At a robot's elbow, the screws that hold the arm to its reducer lie in a round opening, and the cables come out through the same opening. A cap must cover the screws and let the cables pass.

- The arm has a recess 148 mm in diameter and 10 mm deep, with an opening of 120 mm in its floor and four M5 threads on a 134 mm circle.
- The cable passage needs at least 75 mm of free bore. The bundle flexes against its edges.
- A felt ring, 82 mm inside, 94 mm outside and 5 mm thick, is glued to the cap. It rubs on a flat duct that turns past it, 17 mm above the recess floor, and should be squeezed to 4 mm.
- Nothing but the felt's seat may stand more than 1 mm above the recess.
- 1,500 a year, in chips and dust.

Every surface is round about one axis, so I turn the cap from thick tube in 6061-T6. That needs no pattern, and the bore is there from the start.

The flange is 147.6 mm across, loose in the 148 mm recess, and 5 mm thick. An M5 head adds 5 mm, so the heads end level with the arm.

A neck rises to 13 mm above the recess floor. The duct is at 17 mm, which leaves the 4 mm that the felt needs. The neck is 102 mm outside and 82 mm inside, so the 82/94 ring lies on it, all but 1 mm at the chamfered bore, with a 4 mm rim outside.

The 82 mm bore gives the cables more than they ask, and 1 mm chamfers at both ends keep them off sharp edges. Once the duct is off, four screws free the cap, and with it the whole 120 mm opening. It is painted.

The part in CadQuery (millimetres):

```python
"""Hub cap."""

import cadquery as cq

CLEARANCE = {3: 3.4, 4: 4.5, 5: 5.5, 6: 6.6, 8: 9, 10: 11, 12: 13.5, 16: 18}  # ISO 273

CABLE_WAY = 68
CAP_D = 148
CAP_Y = -238
HUB_GAP = 4
CAP_BOLT_CIRCLE = 134
CAP_BOLT_M = 5
CAP_GRIP = 5
LEG_D = 102
LEG_Y = (-135, -255, -304)
CAP_EDGE = 1

height = CAP_Y - LEG_Y[1] - HUB_GAP

result = (
    cq.Workplane("XY")
    .circle((CAP_D - 0.4) / 2)
    .extrude(CAP_GRIP)
    .edges("%CIRCLE")
    .chamfer(CAP_EDGE)
    .faces(">Z")
    .workplane()
    .circle(LEG_D / 2)
    .extrude(height - CAP_GRIP)
    .faces(">Z")
    .edges()
    .chamfer(CAP_EDGE)
    .faces(">Z")
    .workplane()
    .hole(CABLE_WAY + 14)
    .edges("%CIRCLE")
    .edges(cq.selectors.RadiusNthSelector(0))
    .chamfer(CAP_EDGE)
    .faces("<Z")
    .workplane(origin=(0, 0, 0))
    .polarArray(CAP_BOLT_CIRCLE / 2, 0, 360, 4)
    .hole(CLEARANCE[CAP_BOLT_M])
)
```
